Please design the fixed beam of a 1,250 mm ball-guided axis, 500 a year. Measure from its front end, centreline and mounting face, in mm.

- Bed: M6 screws from above, rows at ±54, every 100 from 45 to 1,445. Centreline dowels of 6 at 45, 145 and 1,445, the last free lengthwise.
- Two steel tracks, 6 wide, 10 high, inner edges bevelled 1.5: inner faces at ±40.5, centred 17 up.
- Carriage: 79 wide from 12 to 57 up, then a 71 wide neck out of the top at 63.
- Sealing strip 84 × 0.15 over that opening, on magnets 3 × 1.5.
- End plates 1,510 apart: M5 at ±54.5, 31 up and ±45.3, 7.2 up; dowels of 4 at ±53, 18 up. The front plate's M5 screws also earth the beam.
- Right side, looking from the front end: M3 threads 52.5 up at 81.5, 126, 157.5, 202, 1,384 and 1,428.5. Left side: M4 from above at 497 and 697, 55.5 out, 38 up.

The carriage rolls with 75 N m. Indoors, glue drips.

The section is the same over 1,510 mm, so I extrude it in 6063-T6 and machine only faces, track grooves, holes and ends; 500 a year carries the die. Anodising protects it, with the threads plugged: the coating insulates, and the beam is earthed through its front M5 threads.

The 75 N m becomes 75 / 0.080 = 940 N up on one track and down on the other. Each track sits in a groove 0.08 mm tighter than its height, and the groove's lips are rolled over its bevels, so no screws are needed along it. An extruded groove strays by a tenth or two, so the die leaves stock in it and its lips open, and I mill it to size before the track goes in.

Below, the body is 120 mm wide, with ledges 38 mm up that leave the bed screws open from above. The upper part is 93 mm wide with 3.5 mm walls. The bed holes are 6.8 mm, which clears M6 and is also the core for M8, so I tap their lower 16 mm for beds screwed from below.

The underside is relieved 0.7 mm between two 26 mm feet, so it cannot rock on its middle. The last dowel hole is a slot 8 mm long. Two grooves under the strip's edges take the magnets.

The part in CadQuery (millimetres):

```python
"""X body."""

import math
import cadquery as cq

HOLE_PITCH = 100
THREAD_PITCH = {2.5: 0.45, 3: 0.5, 4: 0.7, 5: 0.8, 6: 1, 8: 1.25}
WALL, LIP, LEDGE_DROP, EDGE = 3.5, 5, 25, 1
FLOOR, RIB_W, RIB_TOP, SHELF_W, RELIEF = 5, 12, 11, 5, 0.7
SIDE_RELIEF = (11, 26.5)
STRIP_SEAT = 0.5
STRIP_LAP = 5.5
MAGNET_GROOVE = 3.4
MAGNET_DEPTH = 1.7
END_THREAD, BODY_DOWEL_DEPTH, DOWEL_SLOT = 13, 8, 2
END_DOWEL, END_DOWEL_IN = 4, 5  # two in each end of the body set the screw's bearings in line with the raceways
BALL_Z = 17
GUIDE_GAP = 0.5  # from the balls' centres to the track and to the block
TRACK_W, TRACK_H, TRACK_PRESS, TRACK_PROUD, TRACK_BEVEL, LIP_ROLL = 6, 10, 0.08, 2.5, 1.5, 1.2
COVER_H = 34.5
PLATE_T = 12
CASE_END = COVER_H + PLATE_T
HOLDER_L = 53
HOLDER_SCREW_Z = 14.5
HOLDER_SCREW_X = (4.5, 49)

stroke, width, upper, top, strip_w, foot = 1250, 120, 93, 63, 84, 26
length, housing_t, home = 1510, 24.5, 201
home_holder = (23, 1)  # the second mounting screw stands free between the limit and the home switch
holes, first_hole, hole_y, hole_d, hole_thread, dowel = 15, 45, 54, 6.8, (8, 16), 6
end_holes, end_thread, end_dowel = ((54.5, 31), (45.3, 7.2)), 5, (53, 18)
panel_start, panel_screws, panel_screw_y = 522, (46, 246), 55.5

start = CASE_END + housing_t
ledge = top - LEDGE_DROP
inner = upper / 2 - WALL
ball_y = inner - TRACK_PROUD - GUIDE_GAP
opening = strip_w - 2 * STRIP_LAP
magnet_y = strip_w / 2 - STRIP_LAP / 2
columns = [first_hole + k * HOLE_PITCH for k in range(holes)]
holders = [(home - HOLDER_L, 1), (home + home_holder[0], home_holder[1]), (home + stroke + HOLDER_L, -1)]
end_screws = [(side * y, z) for y, z in end_holes for side in (-1, 1)]
end_dowels = [(side * end_dowel[0], end_dowel[1]) for side in (-1, 1)]


def hole(*steps, point_angle=140):
    """The room of one pointed hole, running down from z = 0 through steps of (diameter, depth)."""
    d, depth = steps[-1]
    tip = d / 2 / math.tan(math.radians(point_angle / 2))
    section = [(0, 0), *((d / 2, -z) for d, z in steps), (0, -depth - tip)]
    return cq.Workplane("XZ").polyline(section).close().revolve(360, (0, 0, 0), (0, 1, 0)).val()


def tapped(d, length):
    """A blind thread, drilled three pitches deeper."""
    core = d - THREAD_PITCH[d]
    return hole((d, 0), (d, length), (core, length), (core, length + 3 * THREAD_PITCH[d]))


def reamed(d, length):
    """A blind H7 dowel hole with a lead-in."""
    return hole((d + 0.6, 0), (d, 0.3), (d, length), (d - 0.2, length), (d - 0.2, length + 0.8))


def drill(body, face, points, tool):
    """Sink the tool into the body at each point of a face."""
    return body.copyWorkplane(face).pushPoints(points).cutEach(lambda loc: tool.moved(loc), True)


def track_seat():
    """Round a track from above to below, with its lips rolled onto the track's bevels."""
    back, grip, lip = ball_y + GUIDE_GAP + TRACK_W, (TRACK_H - TRACK_PRESS) / 2, ball_y + GUIDE_GAP + TRACK_BEVEL - LIP_ROLL
    high, low = BALL_Z + grip, BALL_Z - grip
    return [(inner, high + 2 * TRACK_BEVEL), (lip, high + TRACK_BEVEL), (lip, high - LIP_ROLL), (lip + LIP_ROLL, high), (back, high),
            (back, low), (lip + LIP_ROLL, low), (lip, low + LIP_ROLL), (lip, RIB_TOP)]


def body_section():
    w, u, seat = width / 2, upper / 2, top - STRIP_SEAT
    low, high = SIDE_RELIEF
    groove_out, groove_in = magnet_y + MAGNET_GROOVE / 2, magnet_y - MAGNET_GROOVE / 2
    half = [(w - foot - RELIEF, RELIEF), (w - foot, 0), (w - EDGE, 0), (w, EDGE), (w, low), (w - RELIEF, low + RELIEF), (w - RELIEF, high - RELIEF), (w, high),
            (w, ledge - EDGE), (w - EDGE, ledge), (u, ledge), (u, top - 1.5), (u - 1.5, top), (strip_w / 2 + 0.3, top), (strip_w / 2 + 0.3, seat),
            (groove_out, seat), (groove_out, seat - MAGNET_DEPTH), (groove_in, seat - MAGNET_DEPTH), (groove_in, seat),
            (opening / 2, seat), (opening / 2, top - LIP), (inner, top - LIP),
            *track_seat(), (inner - SHELF_W, RIB_TOP), (inner - SHELF_W - 3, FLOOR), (RIB_W / 2 + 3, FLOOR), (RIB_W / 2, RIB_TOP)]
    return half + [(-y, z) for y, z in reversed(half)]


bottom = cq.Workplane("XY")
ledges = cq.Workplane("XY", origin=(0, 0, ledge))
underside = cq.Workplane(cq.Plane((0, 0, RELIEF), (1, 0, 0), (0, 0, -1)))
near_end = cq.Workplane(cq.Plane((0, 0, 0), (0, -1, 0), (-1, 0, 0)))
far_end = cq.Workplane("YZ", origin=(length, 0, 0))
side_wall = cq.Workplane("XZ", origin=(0, -upper / 2, 0))

body = cq.Workplane("YZ").polyline(body_section()).close().extrude(length)

# mounting holes: threaded from below, clear from above
thread, depth = hole_thread
mounting = [(x, side * hole_y) for x in columns for side in (-1, 1)]
body = body.copyWorkplane(bottom).pushPoints(mounting).circle(thread / 2).cutBlind(depth)
body = body.copyWorkplane(bottom).pushPoints(mounting).circle((thread - THREAD_PITCH[thread]) / 2).cutBlind(depth + 3)
body = body.copyWorkplane(ledges).pushPoints(mounting).circle(hole_d / 2).cutBlind(-(ledge - depth - 3))

# dowel holes and slot in the underside
body = drill(body, underside, [(x, 0) for x in columns[:2]], reamed(dowel, BODY_DOWEL_DEPTH - RELIEF))
body = body.copyWorkplane(bottom).pushPoints([(columns[-1], 0)]).slot2D(dowel + DOWEL_SLOT, dowel).cutBlind(BODY_DOWEL_DEPTH)

# screws and dowels in both ends
end_dowel_hole = hole((END_DOWEL + 0.6, 0), (END_DOWEL, 0.3), (END_DOWEL, END_DOWEL_IN), point_angle=118)
for end in (near_end, far_end):
    body = drill(body, end, end_screws, tapped(end_thread, END_THREAD))
    body = drill(body, end, end_dowels, end_dowel_hole)

# sensor holders' screws
holder_screws = [(x + way * d - start, ledge + HOLDER_SCREW_Z) for x, way in holders for d in HOLDER_SCREW_X]
body = body.copyWorkplane(side_wall).pushPoints(holder_screws).circle(3 / 2).cutBlind(-WALL)

# panel screws
body = drill(body, ledges, [(panel_start + d - start, panel_screw_y) for d in panel_screws], tapped(4, 10))

result = body
```
